One pad is wanted for four places in a court robot, each with a gap of 2.3 to 2.4 mm to fill without rattle:

- two between a battery pack, 38 mm wide and 70 mm long, and the roof over it;
- one between an upright electrolytic capacitor, 35 mm across, and the deck above. The vent in the middle of its top must stay free;
- one between a solenoid's bobbin, 35 mm across, and its steel frame. A plastic guide, up to 15.6 mm across, passes through the middle, and the pad must keep the bobbin pressed to the far end.

Loads are vibration and the shock of a kick every 6 s. Temperatures are those of an outdoor court and a warm coil. Number needed: 400 a year.

With three of the gaps at 2.3 mm, and room for two rings over the capacitor, one shape can serve all four, which saves the fitter from sorting. Two of the places need a free middle, so the pad is a ring.

The bore is 18 mm: it lets the 15.6 mm guide through and lies clear of the capacitor's vent. The outside is 30 mm, which stays within the 35 mm faces and the battery's 38 mm width.

Foam 3.2 mm thick is squeezed by 0.9 mm in the gaps of 2.3 mm, just over a quarter. It is microcellular polyurethane, which takes little set. That keeps a steady push on battery and bobbin, and still leaves travel for the parts' tolerances. The rings are cut by laser from sheet, so there is no die to pay for, and each is glued to one of its neighbours so that it can't wander.

A slot 6 mm wide through one side of the ring keeps the capacitor's vent free. The deck closes the top of the ring, so without the slot gas would have no way out. The vent needs headroom too: with the board on its spacers of 10 mm, the deck stands only 2.4 mm over the can, where capacitor makers ask for 3 mm at this diameter. The board's designer is therefore asked to set it 2 mm lower, on spacers of 8 mm, with the pins trimmed to 2 mm under it. Two rings, slots in line, then fill the gap of 4.4 mm with a squeeze of 2 mm, just under a third, and the year's number rises to 500.

CAD program (CadQuery, mm):

```python
"""Foam pad. A ring: its bore lies clear of the capacitor's vent, and lets the solenoid's guide through. Its slot lets the vent's gas out."""

import cadquery as cq

PAD_D = 30
PAD_BORE = 18
PAD_T = 3.2
PAD_SLOT = 6  # width, through one side

bore = PAD_BORE
outside = PAD_D
length = PAD_T

pad = (
    cq.Workplane("XY")
    .circle(outside / 2)
    .circle(bore / 2)
    .extrude(length)
    .cut(cq.Workplane("XY").box(outside, PAD_SLOT, 2 * length).translate((outside / 2, 0, length / 2)))
)

result = pad
```
